This plate closes the rear of a greased gear set and carries the front bearing of the motor's rotor, at 3,030 rpm. Measure rearwards from the face that meets the gear ring. That ring is 50 mm across, with a collar 37.99 mm in diameter standing 1 mm into the plate, and eight 2.2 mm holes on 44 mm, the first at 0°, for M2 screws into the housing beyond. An O-ring of 1 mm cord must seal the collar's end. Inside the collar the gear set's turning cup also reaches 1 mm into the plate, and needs 0.5 mm of air. A shaft seal, 22 × 28 × 4 mm, lies at 1.2 to 5.2 mm, and the bearing, 20 × 27 × 4 mm, at 6 to 10 mm; a spring pushes it forwards with 23 N. The motor housing, bore 50.4 mm, is centred by this plate. Windings with a 37.6 mm opening begin at 8.2 mm, and the rotor's flange at 10.5 mm. Quantity: 1,200 a year.

Rotor, gear ring and motor housing must all run true to each other, so their seats are turned on one piece: a 26.99 mm press seat for the bearing, a 38 mm recess for the collar and a 50.38 mm rim for the housing.

The plate is 3 mm thick at the screws. A boss 31 mm across reaches back round seal and bearing and passes well inside the windings. Between the two seats a 0.8 mm lip stops the bearing against the spring's push.

The O-ring groove is 1.8 mm deep from the face. The collar fills 1 mm of that and leaves 0.8 mm for the 1 mm cord, a squeeze of a fifth. Under the groove 1.2 mm of metal remains.

I use 7075-T6. An M2 screw pulled to 1.5 kN presses its head on about 7.5 mm², or 200 N/mm², against a yield of about 500 for this grade.

CAD program (build123d, mm):

```python
"""Bearing plate A. Holds the front rotor bearing and the lip seal that keeps the grease from motor and brake; its rim centres the housing.

z = 0 is the boss's rear end and z runs forwards; the face that meets the gear ring lies at z = 10.
"""

import math
from collections import namedtuple
from build123d import *

Bolts = namedtuple("Bolts", "thread length circle angles")  # screws or pins, or their holes of that depth
Ring = namedtuple("Ring", "bore od width")
Fins = namedtuple("Fins", "count first pitch width depth")
Window = namedtuple("Window", "angle width top inner")  # open toward the seam; it begins at z = top and radius = inner
Socket = namedtuple("Socket", "width top bottom face tail places")  # places: (angle, sideways offset)
Thread = namedtuple("Thread", "pitch drill clear head key")


def even(count, first=0):
    return tuple(first + k * 360 / count for k in range(count))


THREADS = {
    1.6: Thread(0.35, 1.25, 1.8, 3, 1.5),
    2: Thread(0.4, 1.6, 2.2, 3.8, 1.5),
    2.5: Thread(0.45, 2.05, 2.7, 4.5, 2),
    3: Thread(0.5, 2.5, 3.2, 5.5, 2.5),
    4: Thread(0.7, 3.3, 4.3, 7, 3),
    5: Thread(0.8, 4.2, 5.3, 8.5, 4),
}
SIZES = dict(
    # Outside
    place=((0, 12.5), (92.2, 11), (196, 4.5), (322.9, -0.5)),  # x of the axis, y of the rear face
    diameter=(60, 70, 84, 110),
    length=(52, 57, 67, 79),
    bore=(6, 8, 10, 11),
    seam=(6.5, 11.5, 12, 16),  # cover to housing
    front_seam=(48, 41.5, 57, 72.5),  # housing to gear housing
    fins=(Fins(4, 12, 2.75, 1.1, 0.8), Fins(5, 17, 4.5, 2.5, 1.2), None, Fins(6, 31.5, 4.4, 2, 1.5)),
    cover_screws=(Bolts(1.6, 8, 55.2, even(4, 24.5)), Bolts(1.6, 12, 65, even(4, 40)),
                  Bolts(2, 14, 79.6, even(4, 60)), Bolts(2.5, 18, 104.8, even(12, 15))),
    cover_sink=(1.7, 2.4, 2.2, 2.7),  # depth of the cover screws' seats
    scalloped=(False, False, True, True),  # these seats are open to the rim
    front_screws=(Bolts(2, 5, 55, even(4, 80)), Bolts(2, 12, 65.6, even(4, 64)),
                  Bolts(2, 10, 79.6, even(16, 11.25)), Bolts(3, 8, 104.4, even(12, 15))),
    front_notch=(2.2, 7, 4, 4),  # depth of the notches that they sit in
    front_notch_width=(4.3, 5, 5, 6),
    # The windows and sockets on the far side of B and D pass power and bus on
    windows=((Window(3, 10, 0, 19.6), Window(183, 10, 0, 19.6), Window(-15.5, 9.5, 1.5, 22)),
             (Window(0, 11, 1.5, 27), Window(180, 11, 1.5, 27)),
             (Window(3.5, 21.5, 2.5, 32),),
             (Window(1.5, 13, 7, 45), Window(181.5, 13, 7, 45), Window(60, 17, 9, 45), Window(90, 12, 9, 45))),
    power_socket=(Socket(9.2, 0.1, 5.2, 29.4, 4.5, ((3, 0), (183, 0))),
                  Socket(10, 2, 9.2, 34.3, 5, ((0, 0), (180, 0))),
                  Socket(9.4, 3, 8.6, 40.5, 6, ((3.5, 5.2), (3.5, -5.2))),
                  Socket(10, 7.3, 14.8, 54.3, 5, ((1.5, 0), (181.5, 0)))),
    service_socket=(Socket(4.6, 2, 5.2, 29.2, 2.4, ((-15.5, 0),)), None, None, Socket(10, 9.3, 14.5, 52, 4, ((90, 0),))),
    signal_socket=(None, None, None, Socket(15, 9.3, 14.5, 51.5, 4, ((60, 0),))),
    # Cover, board and carrier
    cover_plate=(1.5, 1.5, 2, 2),
    cavity=(50, 60, 73, 98),
    board_z=(5.2, 5.2, 6, 10.5),
    mosfet=((3.3, 3.3), (3.3, 3.3), (3.3, 3.3), (5, 6)),
    mosfet_pitch=(4.3, 4.3, 4.3, 6.5),
    mosfet_row=(16.4, 20.5, 25, 36.5),  # below the axis
    standoff=((2, 5, 4), (2, 5, 4), (2.5, 6, 5), (2.5, 6, 5)),  # thread, stud, across flats
    carrier_flange=(1.2, 1.2, 1.5, 1.5),
    carrier_pilot=(1.3, 1.3, 1.5, 1.5),
    # Encoders
    code_pole=(1.28, 1.28, 1.5, 1.5),  # pole width of the output ring's master track
    inner_code=(Ring(16, 28.6, 1), Ring(16, 28.6, 1), Ring(20.5, 33.5, 1), Ring(20.5, 33.5, 1)),
    outer_code=(Ring(32, 37, 1), Ring(38, 44, 1), Ring(42, 48, 1), Ring(42, 48, 1)),
    # Brake
    brake_od=(36, 44, 52, 64),
    brake_length=(6.5, 7.5, 9, 12),
    brake_leaf=(0.8, 0.9, 1.2, 1.6),  # thickness of armature, disc and end plate
    brake_pole=(1.7, 1.2, 1.2, 3),  # the iron inside the coil
    brake_back=(1, 1, 1, 2),  # and behind it
    brake_screws=(Bolts(2, 4, 32, even(3, 30)), Bolts(2, 4, 39, even(3, 30)),
                  Bolts(2.5, 5, 46, even(3, 30)), Bolts(3, 6, 56, even(3, 30))),
    brake_sink=(1.3, 1.3, 1.8, 1.5),  # their heads stay clear of the rotor hub
    # Motor
    stator_od=(50, 60, 70, 98),
    stator_bore=(35, 43, 51, 74),
    stator_z=(22.4, 23.4, 26.2, 32),
    stack=(4, 6.5, 8, 12),
    end_winding=(3, 3, 3.5, 4),
    slots=(24, 18, 24, 24),
    poles=(22, 16, 22, 22),
    rotor_bore=(26, 33, 40, 66),
    wire=(1.2, 1.4, 1.6, 2),
    # Bearings and seals
    rear_bearing=(Ring(12, 18, 4), Ring(15, 21, 4), Ring(17, 23, 4), Ring(20, 27, 4)),  # 6701 to 6704
    front_bearing=(Ring(20, 27, 4), Ring(25, 32, 4), Ring(30, 37, 4), Ring(35, 44, 5)),  # 6704 to 6707
    tube_bearing=(Ring(8, 12, 3.5), Ring(10, 15, 4), Ring(12, 18, 4), Ring(15, 21, 4)),  # MR128, 6700 to 6702
    spring_strip=(0.3, 0.35, 0.35, 0.4),  # thickness of the wave spring behind the rear bearing
    spring_free=(0.95, 1, 1.15, 1.25),  # its free height
    preload=(23, 25, 25, 26),  # its force as fitted, N
    output_bearing=(Ring(25, 41, 8), Ring(30, 46, 8), Ring(30, 55, 10), Ring(50, 80, 13)),  # crossed rollers
    roller=(3, 3, 3.8, 4.9),
    output_seal=(Ring(30, 37, 4), Ring(35, 42, 4), Ring(40, 47, 4), Ring(60, 70, 5)),
    tube_seal=(Ring(8, 12, 3), Ring(10, 14, 3), Ring(12, 16, 3), Ring(15, 21, 3)),
    input_seal=(Ring(22, 28, 4), Ring(28, 35, 4), Ring(32, 42, 4), Ring(38, 48, 4)),
    plate=(3, 3, 3, 4),  # thickness of the bearing plate
    nut=(2.5, 2.5, 2.5, 3.5),  # of the output bearing's nut
    nut_od=(31, 36, 36, 58),
    nut_pitch=(0.5, 0.5, 0.5, 0.75),
    # Reducer, ordered with the maker's own hole patterns
    gear_size=(14, 20, 25, 32),  # pitch circle in tenths of an inch
    gear_bore=(50.4, 62, 76, 98.4),  # of the housing, round the reducer
    ratio=(101, 101, 101, 121),
    teeth_width=(4.5, 6, 7, 9),
    spline_flange=(3, 4, 5, 7),
    spline_collar=(38, 53.4, 66, 84),
    cup_length=(11, 14, 17, 22),
    cup_boss=(Ring(11, 23, 2), Ring(16, 30, 2.4), Ring(16, 32, 3), Ring(26, 48, 3)),
    clamp_ring=(1.21, 1.52, 1.52, 2.28),  # sheet thickness
    spline_screws=(Bolts(2, 10, 44, even(8)), Bolts(2, 10, 58, even(12, 4)), Bolts(2, 12, 71.4, even(16)), Bolts(3, 16, 90.5, even(12))),
    spline_pins=(Bolts(2.5, 6, 44, even(2, 22.5)), Bolts(2, 8, 58, even(2, 19)), Bolts(2.5, 10, 71.4, even(2, 11.25)), Bolts(3, 12, 90.5, even(4, 15))),
    cam_screws=(Bolts(2, 4, 16, even(4, 45)), Bolts(2, 6, 20, even(4, 45)), Bolts(2.5, 6, 24, even(4, 45)), Bolts(3, 8, 28, even(4, 45))),
    cup_screws=(Bolts(2.5, 6, 17, even(6, 30)), Bolts(3, 8, 23, even(8, 22.5)), Bolts(4, 10, 23, even(8, 22.5)), Bolts(4, 10, 40, even(12, 15))),
    # At 400 N/mm2 in shear these alone carry 33, 130, 130 and 400 N m
    cup_pins=(Bolts(2.5, 6, 17, even(2)), Bolts(3, 8, 23, even(4)), Bolts(3, 8, 23, even(4)), Bolts(4, 10, 40, even(4))),
    # Output side
    nose_od=(50, 56, 67, 94),  # the pilot for the fixed link
    retainer_screws=(Bolts(1.6, 5, 46.4, even(8, 35)), Bolts(2, 6, 52, even(8, 19)), Bolts(2.5, 8, 62, even(8, 22.5)), Bolts(3, 10, 87, even(12, 15))),
    mount_holes=(Bolts(2.5, 4, 55.5, even(8, 12.5)), Bolts(3, 6, 63, even(8, 41.5)), Bolts(3, 6, 75, even(16)), Bolts(4, 6.5, 103, even(24, 7.5))),
    recess=(12.2, 16.2, 16.2, 32),  # in the output face: it takes the tube's collar, and saves weight
    recess_depth=(1, 9, 9, 20),
    output_holes=(Bolts(3, 5, 19.5, even(6)), Bolts(3, 5, 24.5, even(8)), Bolts(4, 6, 24, even(8)), Bolts(5, 8, 41, even(12))),
    output_pins=(Bolts(3, 5, 19.5, even(2, 30)), Bolts(3, 5, 24.5, even(4, 22.5)), Bolts(3, 6, 24, even(4, 22.5)), Bolts(4, 7, 44, even(4, 15))),
    # Ratings in N m, rpm, A and kg
    rated=(6.8, 22, 38, 144),
    peak=(13, 45, 66, 220),
    rpm=(30, 30, 30, 25),
    payload=(3, 7, 12, 30),
    # The short cup sets' own: rated at 2000 rpm, limit for the average, limit for repeated peaks. The joint's rated torque stays under the second
    gear_torque=((5.4, 7.7, 19), (28, 34, 57), (47, 75, 110), (96, 151, 233)),
    motor_torque=(0.12, 0.32, 0.6, 1.8),  # times the ratio and 70 % gives the rated torque or more
    motor_amps=(1.7, 3.5, 6, 13),
    brake_torque=(0.13, 0.45, 0.66, 1.9),  # times the ratio gives the peak torque or more
    brake_watts=(3, 6, 6, 10),
)
EDGE = 0.3  # lead-in chamfer
BREAK = 0.15  # broken edge
JOURNAL_PLAY = 0.005  # play of a ground journal
PRESS = 0.01  # interference of a ball bearing's ring
SEAT_PLAY = 0.02  # of a pilot that is pushed in by hand
CLAMP_GAP = 0.2  # stays open under the retainer, whose bearing is up to 0.12 under its width
NUT_GAP = 0.1  # between the bearing nut and the cup
PIN_SUNK = 0.6
AIR = 0.5  # least room between turning and standing faces
BOARD = 1.6
MOSFET_HEIGHT = 1
PAD_GAP = 1.5
STANDOFF = 6
STANDOFF_ANGLES = (38, 150, 210, 330)  # uneven: carrier and board fit one way only
COVER_PIN = (2, 6, 270)  # the dowel that keys the cover: diameter, length, angle
BOARD_SCREW = 5
OUTPUT_READER_ROOM, MOTOR_READER_ROOM = 1.2, 1.7  # board to code ring: a reader of 0.9 or 1.1 and its air gap
CODE_PAIRS, TRACK_PITCH = 32, 3.6  # of the output ring: pole pairs of the master track, and from there to the nonius track
HUB_PLATE = 0.8
HUB_SET = 0.2  # the tube hub can be set forward by so much
SPANNER_HOLE = 1.5  # for a pin spanner, in the rotor hub and the bearing nut
SET_SCREW = 2
CARRIER_LIP = 1.2
SPRING = 0.6  # the wave spring's fitted height; pressed flat on the carrier's lip, it is the rotor's rear stop
BRAKE_PLAY = 0.05  # each side of the disc, with the brake open
PLUG_FLANGE = (1.5, 0.8)
SOCKET_FLOOR = 1.5
LEAD_ROOM = 0.4
PEG = 2.4
PEG_SUNK = 2.5
POLE_SETBACK = 1.9
STATOR_GLUE = 0.05
ROTOR_WEB, ROTOR_STOP = 3, 0.7
PLATE_RECESS, PLATE_LIP, PLATE_GROOVE = 1.5, 0.8, 1.6
REAR_COLLAR = 1
CAM_SETBACK, CAM_PILOT = 0.3, 1
BEARING_PROUD = 1.5  # the output bearing beyond its seat: it centres the retainer
SEAL_SHOULDER = 0.7
FLANGE_PROUD = 3  # the pilot for the moving link
GLAND_DEPTH = 0.8


class Module:
    """One column of SIZES, and the stations and diameters that follow from it."""

    def __init__(self, letter):
        s = self
        s.letter = letter
        for name, values in SIZES.items():
            setattr(s, name, values["ABCD".index(letter)])

        # Cover and electronics
        s.land_z = s.board_z - MOSFET_HEIGHT - PAD_GAP
        s.land_edge = s.mosfet_row - s.mosfet[1] / 2 - 0.7
        s.pocket = s.cavity - 1
        s.rear_bore = s.cavity + 2
        s.board_od = s.cavity - 1
        s.board_front = s.board_z + BOARD
        s.pole_radius = s.board_od / 2 - s.power_socket.tail + POLE_SETBACK
        s.carrier_z = s.board_front + STANDOFF
        s.carrier_od = s.stator_od - 0.4
        s.plug_radius = s.stator_od / 2 - 3.7
        s.standoffs = Bolts(s.standoff[0], s.standoff[1], 2 * s.plug_radius, STANDOFF_ANGLES)
        s.board_screws = s.standoffs._replace(length=BOARD_SCREW)
        s.cover_pin = Bolts(*COVER_PIN[:2], (s.rear_bore + s.diameter) / 2, COVER_PIN[2:])
        s.cover_pin_proud = (1 - PIN_SUNK) * s.cover_pin.length
        s.plug_z = s.board_front + SOCKET_FLOOR

        # Tube and encoders
        s.tube = s.tube_bearing.bore
        s.tube_end = s.tube - 0.5
        s.tube_seat = s.tube + 1
        s.tube_collar = s.tube + 4
        s.tube_z = s.cover_plate + AIR
        s.hub_sleeve = s.tube_end + 2 * SET_SCREW
        s.board_bore = s.hub_sleeve + 2 * AIR
        s.inner_code_z = s.board_front + OUTPUT_READER_ROOM
        s.outer_code_z = s.board_front + MOTOR_READER_ROOM
        s.output_reader = CODE_PAIRS * s.code_pole / math.pi - TRACK_PITCH / 2  # radius
        s.motor_reader = (s.outer_code.bore + s.outer_code.od) / 4
        s.hub_front = s.inner_code_z + s.inner_code.width + HUB_PLATE
        s.tube_step_z = s.hub_front + HUB_SET
        s.shaft_z = s.tube_step_z + AIR
        s.hub_holes = Bolts(SPANNER_HOLE, 0, s.rear_bearing.bore + 9, even(2))

        # Carrier, rear bearing and brake
        s.ledge_z = s.carrier_z + s.carrier_flange
        s.ledge_bore = s.stator_od - 12
        s.plug_front = s.ledge_z + PLUG_FLANGE[1]
        s.spring_z = s.carrier_z + CARRIER_LIP
        s.rear_bearing_z = s.spring_z + SPRING
        s.rear_bearing_front = s.rear_bearing_z + s.rear_bearing.width
        s.rear_journal = s.rear_bearing.bore - JOURNAL_PLAY
        s.carrier_boss = s.rear_bearing.od + 3
        s.brake_z = s.ledge_z + s.carrier_pilot
        s.brake_front = s.brake_z + s.brake_length
        s.armature_z = s.brake_front - 3 * s.brake_leaf - 2 * BRAKE_PLAY
        s.brake_disc_z = s.armature_z + s.brake_leaf + BRAKE_PLAY
        s.brake_seat = s.rear_bearing.bore + 4
        s.brake_flats = s.rear_bearing.bore + 2

        # Motor and front bearing
        s.housing_bore = s.stator_od + STATOR_GLUE
        s.ledge_front = s.stator_z - s.end_winding - s.wire - LEAD_ROOM
        s.peg = Bolts(PEG, PEG_SUNK, 2 * s.plug_radius, (180 / s.slots,))
        s.stator_front = s.stator_z + s.stack
        s.web_z = s.stator_front - ROTOR_WEB
        s.web_front = s.stator_front + ROTOR_STOP
        s.front_bearing_z = s.web_front + AIR
        s.front_bearing_front = s.front_bearing_z + s.front_bearing.width
        s.front_journal = s.front_bearing.bore + PRESS
        s.input_seal_z = s.front_bearing_front + PLATE_LIP

        # Reducer
        s.pitch_circle = s.gear_size * 2.54
        s.spline_od = s.gear_bore - 0.4
        s.cam_z = s.input_seal_z + s.input_seal.width + AIR
        s.teeth_z = s.cam_z - CAM_SETBACK
        s.spline_z = s.teeth_z + REAR_COLLAR
        s.plate_z = s.spline_z - s.plate
        s.cam_front = s.teeth_z + s.teeth_width
        s.shaft_front = s.cam_z + CAM_PILOT
        s.tube_bearing_z = s.shaft_front - s.tube_bearing.width
        s.tube_seal_z = s.tube_bearing_z - EDGE - s.tube_seal.width
        s.gear_z = round(s.spline_z + s.spline_flange, 2)
        s.pin_depth = PIN_SUNK * s.spline_pins.length
        s.cup_front = round(s.teeth_z + s.cup_length, 2)
        s.clamp_z = s.cup_front - s.cup_boss.width - s.clamp_ring
        s.cup_pin_depth = s.cup_pins.length - s.cup_boss.width + 0.2

        # Output
        s.nut_z = s.cup_front + NUT_GAP
        s.output_bearing_z = s.nut_z + s.nut
        s.output_bearing_front = s.output_bearing_z + s.output_bearing.width
        s.output_journal = s.output_bearing.bore - JOURNAL_PLAY
        s.roller_circle = (s.output_bearing.bore + s.output_bearing.od) / 2 - 0.4
        s.nut_holes = Bolts(SPANNER_HOLE, 0, (s.nut_od + s.output_bearing.bore) / 2, even(4, 45))
        s.nose_z = round(s.output_bearing_front - BEARING_PROUD, 2)
        s.retainer_z = s.nose_z + CLAMP_GAP
        s.output_seal_z = s.output_bearing_front + SEAL_SHOULDER
        s.retainer_front = s.output_seal_z + s.output_seal.width + EDGE
        s.output_z = s.retainer_front + FLANGE_PROUD
        s.recess_z = s.output_z - s.recess_depth

        # The faces that the screws' heads bear on
        s.front_seat = s.length - s.front_notch
        s.brake_seat_z = s.carrier_z + s.brake_sink
        s.cam_seat = s.cam_front - s.cam_screws.thread
        s.retainer_seat = min(s.retainer_front - s.retainer_screws.thread - 0.2, s.nose_z + s.retainer_screws.length - 1.5 * s.retainer_screws.thread)


A, B, C, D = MODULES = [Module(letter) for letter in "ABCD"]
UP = (Align.CENTER, Align.CENTER, Align.MIN)


def spots(bolts):
    """x, y of each hole of a bolt circle."""
    return [(bolts.circle / 2 * math.cos(math.radians(a)), -bolts.circle / 2 * math.sin(math.radians(a))) for a in bolts.angles]


def outline(origin, *corners):
    """The closed half section (radius, z) through corners (diameter, station[, chamfer]), with z = 0 at that origin."""
    points = [(c[0] / 2, round(c[1] - origin, 4)) for c in corners]
    result = []
    for k, corner in enumerate(corners):
        r, z = points[k]
        if len(corner) == 2:
            result.append((r, z))
            continue
        for other in (points[k - 1], points[(k + 1) % len(points)]):
            share = corner[2] / math.dist(other, (r, z))
            result.append((r + (other[0] - r) * share, z + (other[1] - z) * share))
    return result


def half_section(points):
    with BuildSketch(Plane.XZ) as sketch:
        with BuildLine():
            Polyline(*points, close=True)
        make_face()
    return sketch.sketch


def bore_holes(bolts, diameter, z0, z1):
    with Locations(*[(x, y, min(z0, z1)) for x, y in spots(bolts)]):
        Cylinder(diameter / 2, abs(z1 - z0), align=UP, mode=Mode.SUBTRACT)


def clearance_holes(bolts, z0, z1):
    bore_holes(bolts, THREADS[bolts.thread].clear, z0, z1)


def bearing_plate_outline(s):
    seat, seal, rim, floor = s.front_bearing.od - PRESS, s.input_seal.od, s.gear_bore - SEAT_PLAY, s.spline_z - PLATE_RECESS
    boss, lip = seal + 3, s.front_bearing.od - 2.6
    return outline(s.front_bearing_z, (seat, s.front_bearing_z, EDGE), (boss, s.front_bearing_z, BREAK), (boss, s.plate_z),
                   (rim, s.plate_z, EDGE), (rim, s.spline_z, BREAK), (s.spline_collar, s.spline_z, BREAK), (s.spline_collar, floor),
                   (seal, floor, EDGE), (seal, s.input_seal_z), (lip, s.input_seal_z), (lip, s.front_bearing_front), (seat, s.front_bearing_front))


s = A

rear = s.plate_z - s.front_bearing_z
with BuildPart() as plate:
    revolve(half_section(bearing_plate_outline(s)), Axis.Z)
    clearance_holes(s.spline_screws, rear, rear + s.plate)
    with BuildSketch(Plane.XY.offset(rear + s.plate)):  # O-ring groove under the spline's collar
        Circle(s.spline_collar / 2)
        Circle(s.spline_collar / 2 - PLATE_GROOVE, mode=Mode.SUBTRACT)
    extrude(amount=-REAR_COLLAR - GLAND_DEPTH, mode=Mode.SUBTRACT)

result = plate.part
```
